The upright moving arm of a gantry slides 784 mm through a guide box that is 326 mm high over its buffers. It carries a 30 kg tool below, and the drive lifts everything that hangs with 900 N at most. Guide rails 20 mm wide and 1,100 mm long, with M5 holes every 60 mm, lie on its left and right, their seats 91 mm apart. A 24 x 24 mm rack, 1,000 mm long, lies on the front, its seat 46 mm ahead of the centre and its back 46 mm to the right. Stops need 55 mm of length at the foot and 45 mm at the head; the upper one sits on the back and must be movable along the arm. Hoses, and sensor leads with 10 mm plugs, run inside. 150 a year.

Length first: 784 + 326 + 55 + 45 = 1,210 mm.

Every kilogram here takes lifting force, so the ram is a hollow 6063-T6 extrusion, 96 mm square, of about 13 kg. In steel the same section would weigh 39 kg. About 180 m a year justify its own section, which also brings the T-slot in the back for the movable stop. The slot has an 11 mm neck and 5 mm lips.

The side walls are 12 mm thick and keep 9.5 mm of thread under the rails. Solid corners take the screws and dowels at the foot.

Each rail lies in a milled groove whose rear flank is its shoulder; the rack's groove locates it by its outer flank. Both sides are skimmed with their rail seats, so that the second seat is parallel to the first. The lower end is squared to them.

Leads enter through 11 mm holes, which pass their plugs. The ram is anodised.

The model, in CadQuery:

```python
"""Ram."""

import cadquery as cq


class Metric:
    def __init__(self, pitch, clear, counterbore, head, key):
        self.pitch, self.clear, self.counterbore, self.head, self.key = pitch, clear, counterbore, head, key


METRIC = {3: Metric(0.5, 3.4, 6.5, 5.5, 2.5), 4: Metric(0.7, 4.5, 8, 7, 3), 5: Metric(0.8, 5.5, 9.5, 8.5, 4),
          6: Metric(1, 6.6, 11, 10, 5), 8: Metric(1.25, 9, 14, 13, 6), 10: Metric(1.5, 11, 18, 16, 8),
          12: Metric(1.75, 13.5, 20, 18, 10), 16: Metric(2, 17.5, 26, 24, 14)}
LEAD_IN = 0.5
DOWEL_D = 6
EAST = (1, 0, 0)
WEST = (-1, 0, 0)
FRONT = (0, -1, 0)
DOWN = (0, 0, -1)


class Holes:
    def __init__(self, name, kind, way, points, d, depth, through, pitch=0, head=0):
        self.name, self.kind, self.way, self.points = name, kind, way, points
        self.d, self.depth, self.through, self.pitch, self.head = d, depth, through, pitch, head


def tapped(name, way, points, m, depth, through=False):
    return Holes(name, "tap", way, points, m, depth, through, METRIC[m].pitch)


def drilled(name, way, points, d, depth, through=True):
    return Holes(name, "drill", way, points, d, depth, through)


def chamfered(name, way, points, d, depth, edge):
    return Holes(name, "countersink", way, points, d, depth, True, 0, d + 2 * edge)


def reamed(name, way, points, depth, through=False, d=DOWEL_D):
    return Holes(name, "countersink", way, points, d, depth, through, 0, d + 2 * LEAD_IN)


def core_d(holes):
    """The stock drill that goes before the tap."""
    return round(holes.d - holes.pitch + 0.01, 1)


def drill_depth(holes):
    """A blind thread is drilled three pitches deeper."""
    return holes.depth + (0 if holes.through else 3 * holes.pitch)


def cut_holes(part, *patterns):
    """Hole features in the part that is being built."""
    for h in patterns:
        seat = cq.Plane(h.points[0], normal=h.way)
        spots = part.copyWorkplane(cq.Workplane(seat)).pushPoints([seat.toLocalCoords(cq.Vector(p)) for p in h.points])
        if h.kind == "countersink":
            part = spots.cskHole(h.d, h.head, 90, h.depth)
        elif h.kind == "tap" and not h.through:
            part = spots.cboreHole(core_d(h), h.d, h.depth, drill_depth(h))
        else:
            part = spots.hole(h.d, h.depth)
    return part


def row(count, pitch, middle=0):
    return [middle + (k - (count - 1) / 2) * pitch for k in range(count)]


def both(*sizes):
    return [way * size for size in sizes for way in (-1, 1)]


def grid(xs, ys, zs):
    """Rows of points, run to and fro."""
    return [(x, y, z) for j, (y, z) in enumerate((y, z) for y in ys for z in zs) for x in (xs if j % 2 == 0 else xs[::-1])]


RAIL_W = 20
RAIL_PITCH = 60
SENSOR_PLUG_D = 10
Z_RACK_L = 1000
RACK_SIDE = 24
RACK_HOLE_PITCH = 125
RACK_HOLE_UP = 8
RACK_DOWEL_IN = 31.7


def rack_screw_x(length, start=0):
    return row(length // RACK_HOLE_PITCH, RACK_HOLE_PITCH, start + length / 2)


def rack_dowel_x(length, start=0):
    return [start + RACK_DOWEL_IN, start + length - RACK_DOWEL_IN]


SEAT_W = 21
CHAMBER_R = 2
RAM_SIDE, RAM_L, RAM_WALL, RAM_CORNER, RAM_RAIL_WALL, RAM_EDGE_R = 96, 1210, 6, 22, 12, 1
RAM_SEAT_DEPTH = 2.5
RAM_RACK_SEAT_DEPTH = 2
Z_RAIL_HOLES = 19
Z_RACK_FROM, Z_RACK_BACK, Z_RACK_SEAT_W = 152, 46, RACK_SIDE + 1
RAM_SEAT_X, RAM_RACK_Y = RAM_SIDE / 2 - RAM_SEAT_DEPTH, RAM_RACK_SEAT_DEPTH - RAM_SIDE / 2
CLEAT_H = 55
CLEAT_SCREW_Y = 30
FORK_Y = -32
FORK_SCREW_X = (-6, 9)
FORKS = [(224, -1, 60), (983, -1, 30), (1005, 1, 40)]  # height on the ram, the way its lead leaves, distance to the lead's hole
BUSH_D = SENSOR_PLUG_D + 1
STOP_X = 14
STOP_NUT_W = 20
T_NECK, T_LIP, T_WIDE, T_DEEP = METRIC[10].clear, 5, STOP_NUT_W + 1, 17
RAM_END_X, RAM_END_Y = 37, 35  # the flange's dowels and two of its screws, in the solid corners
RAM_END_DOWELS = reamed("flange dowel", DOWN, [(way * RAM_END_X, way * RAM_END_Y, 0) for way in (-1, 1)], 11)
RAM_END_THREADS = tapped("flange", DOWN, [(way * RAM_END_X, -way * RAM_END_Y, 0) for way in (-1, 1)], 8, 16)
RAM_HOSE_HOLE = chamfered("hose", FRONT, [(-8, -RAM_SIDE / 2, 70)], 24, RAM_WALL, 1)
RAM_LEAD_HOLES = drilled("sensor lead", WEST, [(-RAM_SIDE / 2, FORK_Y, z + way * far) for z, way, far in FORKS], BUSH_D, RAM_CORNER)
RAM_FORK_HOLES = tapped("sensor", WEST, [(-RAM_SIDE / 2, FORK_Y, z + way * x) for z, way, _ in FORKS for x in FORK_SCREW_X], 3, 7)
RAM_HOLES = [
    *[tapped("rail", way, grid([way[0] * RAM_SEAT_X], [0], row(Z_RAIL_HOLES, RAIL_PITCH, RAM_L / 2)), 5, RAM_RAIL_WALL - RAM_SEAT_DEPTH, True) for way in (WEST, EAST)],
    tapped("cleat", WEST, grid([-RAM_SIDE / 2], both(CLEAT_SCREW_Y), row(2, RAM_L - CLEAT_H, RAM_L / 2)), 8, RAM_CORNER, True),
    tapped("front cleat", EAST, grid([RAM_SIDE / 2], [-CLEAT_SCREW_Y], row(2, RAM_L - CLEAT_H, RAM_L / 2)), 8, RAM_CORNER, True),
    tapped("rear cleat", EAST, grid([RAM_SIDE / 2], [CLEAT_SCREW_Y], row(2, RAM_L - CLEAT_H, RAM_L / 2)), 8, 17),
    tapped("rack", FRONT, grid([Z_RACK_BACK - RACK_HOLE_UP], [RAM_RACK_Y], rack_screw_x(Z_RACK_L, Z_RACK_FROM)), 6, 15),
    reamed("rack dowel", FRONT, grid([Z_RACK_BACK - RACK_HOLE_UP], [RAM_RACK_Y], rack_dowel_x(Z_RACK_L, Z_RACK_FROM)), 12),
    tapped("hose clip", FRONT, grid(both(31), [-RAM_SIDE / 2], [CLEAT_H / 2]), 5, 7),
    RAM_HOSE_HOLE, RAM_LEAD_HOLES, RAM_FORK_HOLES, RAM_END_DOWELS, RAM_END_THREADS]


def bar(x, y, wide, deep):
    """A rectangular bar over the whole length of the ram."""
    return cq.Workplane("XY", origin=(x, y, 0)).rect(wide, deep).extrude(RAM_L)


def extrusion():
    room = (
        bar(0, 0, RAM_SIDE - 2 * RAM_RAIL_WALL, RAM_SIDE - 2 * RAM_CORNER - 8)
        .union(bar(0, 0, RAM_SIDE - 2 * RAM_CORNER, RAM_SIDE - 2 * RAM_WALL))
        .cut(bar(STOP_X, RAM_SIDE / 2, T_WIDE + 2 * RAM_WALL, 2 * (RAM_CORNER + 4)))  # the rib round the T-slot
        .edges("|Z").fillet(CHAMBER_R)
    )
    t_slot = (
        bar(STOP_X, RAM_SIDE / 2 - (T_LIP + T_DEEP) / 2, T_WIDE, T_DEEP - T_LIP)
        .edges("|Z").fillet(0.4)
    )
    body = (
        bar(0, 0, RAM_SIDE, RAM_SIDE)
        .edges("|Z").fillet(RAM_EDGE_R)
        .cut(room)
        .cut(t_slot)
        .cut(bar(STOP_X, RAM_SIDE / 2, T_NECK, 2 * T_DEEP))
    )
    # The rear flank of each side groove is the rail's shoulder, and the outer flank of the front groove is the rack's.
    for x in both(RAM_SIDE / 2):
        body = body.cut(bar(x, (RAIL_W - SEAT_W) / 2, 2 * RAM_SEAT_DEPTH, SEAT_W))
    return body.cut(bar(Z_RACK_BACK - Z_RACK_SEAT_W / 2, -RAM_SIDE / 2, Z_RACK_SEAT_W, 2 * RAM_RACK_SEAT_DEPTH))


ram = cut_holes(extrusion(), *RAM_HOLES)

result = ram
```
